Three of these connect the inside of a nitriding furnace with sockets on top of its lid. One takes a temperature probe 8 mm thick, one lets ammonia in, and one serves the pressure gauge.

Take the upper face of the lid's hot inner dish as zero. The dish is 8 mm thick and has a 21.5 mm hole for each pipe, which is welded in. The socket, bored 21.5 and 5 deep from below, has its underside at 211. In between, the pipe passes 200 mm of fibre and then a cold top plate, from 200 to 206, with a 32.2 mm hole. The hot dish carries the pipe 4 mm outward and 3 mm up, and it must not touch that plate.

The gas is at 580 °C and 0.042 bar at most. Make 180 a year.

This can be a plain length of standard pipe, 21.3 x 2.6, sawn square. Ordered to ±0.1 mm on the outside, it fits both 21.5 bores as it comes, so nothing needs turning. Common pipe may be 0.3 mm over size, and at 21.6 it would not go in. 316 stands the hot ammonia and welds to the stainless dish.

The length is 230 mm. The top end reaches the bottom of the socket's bore at 216. The lower end stands 6 mm below the dish's underside, which leaves an edge for the weld.

In the top plate's hole there are 5.4 mm all round, so after moving 4 mm outward the pipe still has over 1 mm.

The bore of 16.1 mm passes the 8 mm probe easily. Pressure is no issue at 0.042 bar. The wall is thin enough to keep the socket cool: its 153 mm² of steel conduct only about 7 W up from the dish.

The model, in OpenSCAD:

```openscad
// Port pipe. z = 0 is its lower end, 14 below the upper face of the dish.
// PORT_TOP (the socket's top) and PORT_PIPE_Z (the pipe's lower end) are heights above the furnace's foot.

$fn = 96;

PORT_H = 30;
PORT_LAP = 5;
PORT_TOP = 1710;
PORT_PIPE_D = 21.3;
PORT_PIPE_T = 2.6;
PORT_PIPE_Z = 1455;
PORT_PIPE_L = PORT_TOP - PORT_H + PORT_LAP - PORT_PIPE_Z;
outer = PORT_PIPE_D / 2;
inner = PORT_PIPE_D / 2 - PORT_PIPE_T;
height = PORT_PIPE_L;

linear_extrude(height = height)
    difference() {
        circle(r = outer);
        circle(r = inner);
    }
```
